We need 100,000 covers a year to close the underside of a small camera drone, let cooling air reach a heat sink and let two cameras look down; the datum is the centreline of the frame's lower rim, 44.5 mm behind its front edge, with y aft. The rim is 45 mm wide, has a wall of about 1.05 mm and runs from y -44.5 to 57; 1.4 mm screws go up into frame posts at (±15.5, -33) and (±16.6, 37.8) that end 1.9 mm below the rim, the sink's eight lengthwise fins stand at 4 mm pitch and end 3.1 mm below it, the cameras sit at (±11, 32.5) on a bracket 1.6 mm below it behind 6 x 0.5 mm glass windows, and a USB-C shell 8.9 mm wide opens at the tail down to 2.1 mm below it. Nothing may hang lower than 8 mm below the rim, where folded blades and the ground come close, and it works at -10 to 40 °C.

The cover is a shallow tray with many openings, all of which can face the mould's opening direction, so I mould it in PC-ABS without slides. It is 4.5 mm deep with a floor of about 1 mm, which leaves 0.35 mm under the fins.

The 2 mm slots have the fins' 4 mm pitch and lie between them, so air enters the channels and doesn't strike the fin edges. There are 26 in four rows: inlets in the front slope, two rows under the sink and outlets near the tail.

Bosses rise to the frame's posts, and wells sink the screw heads. Two round seats carry the camera bracket, each with a recess for its window from outside. Four tabs on the sides enter the frame and keep the long thin edges in line between the screws. A notch clears the USB-C shell.

CAD program (build123d, mm):

```python
"""Belly cover.

x and y are measured from the brief's datum, and z points up; the frame's lower rim is at z = 17.5 (SEAM).
"""

import functools
from itertools import accumulate
from math import atan2, degrees, dist, hypot, radians, tan
from build123d import *

SIDES = (1, -1)
WALL = 1.05
RIB = 1.0
DRAFT = 0.6
SEAM = 17.5
BELLY = 13
TAIL_PLAN = [(23.1, -2), (23.1, 12), (23, 26), (22.8, 40), (22.6, 48), (22.3, 52.4), (21, 55.2), (18, 56.5), (10, 57.2), (0, 57.5)]
BULKHEAD = -45
HULL_PLAN = [(0, BULKHEAD), (9, BULKHEAD), (16, BULKHEAD), (19.5, -44.7), (22, -43), (23, -39.5), (23.1, -34), (23.1, -24), (23.1, -12), *TAIL_PLAN]
HULL_INSET = 0.5  # the frame's lower rim lies so far inside HULL_PLAN
BELLY_ROWS = [(SEAM, HULL_INSET, 0), (15.8, 0.7, 1.2), (14.3, 1.4, 3.6), (13.4, 2.5, 5.6), (BELLY, 3.8, 7)]  # height, inset, chamfer at the front
BELLY_ROOM = [(SEAM + 0.5, 1.5, 0.1), (16, 1.75, 2), (15, 2.2, 4.1), (14.4, 3, 5.6), (BELLY + WALL, 4, 6.8)]
VENT_W, VENT_PITCH = 2, 4  # the belly's slots lie between the sink's fins
VENT_ROWS = [(-42, -29, 5), (-21, -1, 7), (2, 22, 7), (39.5, 49, 7)]  # from y, to y, slots: inlets in the front slope, two rows under the sink, outlets
CLEAR = 1.6
WELL = 3.1
WELL_BOSS = 5.1
NAV_POST = (15.5, -33)
BELLY_POST = (16.6, 37.8)
BELLY_SEAT = 15.6
BELLY_TAB_YS = (-28, 28)
PAIR_X, PAIR_WINDOW, GLASS = 11, 6, 0.5  # the cameras' distance from the centreline; diameter and thickness of their windows
DOWN_EYE_Y, DOWN_EYE_Z = 32.5, 15.9
VISION_LENS = 4
PORT_Z = 18.6
X, Y, Z = Vector(1, 0, 0), Vector(0, 1, 0), Vector(0, 0, 1)
ALONG_Y = Plane((0, 0, 0), x_dir=X, z_dir=-Y)


def both(places):
    """Each place and its mirror image."""
    return [(side * x, y) for x, y in places for side in SIDES]


def rod(at, d, length, way=Z, draft=0):
    """A round boss or hole that narrows by its draft as it runs along way."""
    plane, end = Plane(at, z_dir=way), d / 2 - length * tan(radians(draft))
    return Solid.make_cone(d / 2, end, length, plane) if draft else Solid.make_cylinder(d / 2, length, plane)


def post(at, d, z0, z1, draft=0):
    """An upright rod from z0 to z1."""
    return rod((*at, z0), d, abs(z1 - z0), Z if z1 > z0 else -Z, draft)


def outline(points, z, r=0, plane=Plane.XY):
    face = Face(Wire.make_polygon([(u, v, z) for u, v in points]))
    return plane.location * (face.fillet_2d(r, face.vertices()) if r else face).outer_wire()


def inset(points, by):
    """A polygon with each side moved inward."""
    turn = 1 if sum(a[0] * b[1] - b[0] * a[1] for a, b in zip(points, [*points[1:], points[0]])) > 0 else -1
    out = []
    for a, p, b in zip([points[-1], *points], points, [*points[1:], points[0]]):
        m, n = (Z.cross(Vector(*v) - Vector(*u)).normalized() * turn for u, v in ((a, p), (p, b)))
        q = Vector(*p) + (m + n) * (by / (1 + m.dot(n)))
        out.append((q.X, q.Y))
    return out


def prism(points, z0, z1, draft=0, r=0, plane=Plane.XY):
    """A polygon drawn from z0 to z1 on a plane, narrowing by its draft, with corners of radius r."""
    if not draft:
        return Solid.extrude(Face(outline(points, z0, r, plane)), plane.z_dir * (z1 - z0))
    return Solid.make_loft([outline(points, z0, r, plane), outline(inset(points, abs(z1 - z0) * tan(radians(draft))), z1, r, plane)], ruled=True)


def rect(u0, u1, v0, v1):
    return [(u0, v0), (u1, v0), (u1, v1), (u0, v1)]


def block(x0, x1, y0, y1, z0, z1, draft=0, r=0):
    return prism(rect(x0, x1, y0, y1), z0, z1, draft, r)


def cut(*tools):
    for tool in tools:
        add(tool, mode=Mode.SUBTRACT)


def join(*features):
    for feature in features:
        add(feature)


def paired(*features):
    """Features of the left side, with their mirror images."""
    return [*features, *(feature.mirror(Plane.YZ) for feature in features)]


def rib(a, b, z0, z1, thickness=RIB):
    """An upright wall from a to b."""
    return Pos(*a) * Rot(0, 0, degrees(atan2(b[1] - a[1], b[0] - a[0]))) * block(0, dist(a, b), -thickness / 2, thickness / 2, z0, z1, DRAFT)


def contour(plan, z, by=0.0, width=1.0, nose=0.0, tail=0.0, rise=0.0):
    """The body's outline at height z: the plan moved inward, narrowed, shortened at its ends and tilted."""
    points = [Vector(x, y) for x, y in [*plan[::-1], *((-x, y) for x, y in plan[1:-1])]]
    steps = [(b - a).length for a, b in zip(points, [*points[1:], points[0]])]
    front, back, out = plan[0][1] + by, plan[-1][1] - by, []
    for k, p in enumerate(points):
        way = (p - points[k - 1]).normalized() * steps[k] + (points[(k + 1) % len(points)] - p).normalized() * steps[k - 1]
        q = p - Z.cross(way).normalized() * by
        share = (q.Y - front) / (back - front)
        y = q.Y + nose * (1 - share) ** 2 - tail * share ** 2
        out.append(Vector(q.X * width, y, z + rise * y))
    return Wire([Edge.make_spline(out, periodic=True, parameters=[0, *accumulate(steps)])])


def even(rows, count, reach=(1, 1)):
    """Rows at even steps on smooth curves through the given ones; reach weighs their first columns."""
    steps = [hypot(*(w * (v - u) for w, u, v in zip(reach, a, b))) for a, b in zip(rows, rows[1:])]
    rates = [[(v - u) / h for u, v in zip(a, b)] for a, b, h in zip(rows, rows[1:], steps)]
    slopes = [rates[0], *([2 * p * q / (p + q) if p * q > 0 else 0 for p, q in zip(a, b)] for a, b in zip(rates, rates[1:])), rates[-1]]
    out = []
    for i in range(count):
        s, k = i * sum(steps) / (count - 1), 0
        while k < len(steps) - 1 and s > steps[k]:
            s, k = s - steps[k], k + 1
        t, h = s / steps[k], steps[k]
        out.append([(1 + 2 * t) * (1 - t) ** 2 * a + t * (1 - t) ** 2 * h * p + t * t * (3 - 2 * t) * b + t * t * (t - 1) * h * q for a, b, p, q in zip(rows[k], rows[k + 1], slopes[k], slopes[k + 1])])
    return out


def between(rows, room, share):
    return even([[a + (b - a) * share for a, b in zip(outer, inner)] for outer, inner in zip(rows, room)], 6)


@functools.cache
def belly_skin(share=0.0):
    return Solid.make_loft([contour(HULL_PLAN, z, by, nose=nose) for z, by, nose in between(BELLY_ROWS, BELLY_ROOM, share)])


def belly_wells():
    return both([NAV_POST, BELLY_POST])


def usb_notch():
    return block(-4.7, 4.7, 54, 60, PORT_Z - 3.4, SEAM + 1)


with BuildPart() as cover:
    add(belly_skin())
    cut(belly_skin(1))
    # tabs that locate it in the frame
    tab = [(20.4, SEAM + 1), (21.15, SEAM + 1), (21.35, SEAM + 0.6), (21.35, SEAM - 0.1), (22, SEAM - 0.3), (21.8, 15.8), (20.4, 14.6)]
    join(*paired(*(prism(tab, -y - 1, -y + 1, plane=ALONG_Y) & rib((20, y), (23, y), BELLY, SEAM + 1.1) for y in BELLY_TAB_YS)))
    join(*(post(at, WELL_BOSS, BELLY_SEAT, BELLY + 0.5) for at in belly_wells()))
    cut(*(tool for at in belly_wells() for tool in (post(at, WELL, BELLY - 1, BELLY_SEAT - 1.1), post(at, CLEAR, BELLY, SEAM))))
    for at in both([(PAIR_X, DOWN_EYE_Y)]):
        add(post(at, PAIR_WINDOW + 2, BELLY + 0.5, DOWN_EYE_Z))
        cut(post(at, PAIR_WINDOW + 0.1, BELLY - 1, BELLY + GLASS + 0.1), post(at, VISION_LENS + 0.6, BELLY, SEAM))
    with BuildSketch(Plane.XY.offset(BELLY - 1)):
        for y0, y1, count in VENT_ROWS:
            with Locations((0, (y0 + y1) / 2)), GridLocations(VENT_PITCH, 0, count, 1):
                SlotOverall(y1 - y0, VENT_W, rotation=90)
    extrude(amount=SEAM - BELLY + 1, taper=1, mode=Mode.SUBTRACT)
    cut(usb_notch())

result = cover.part
```
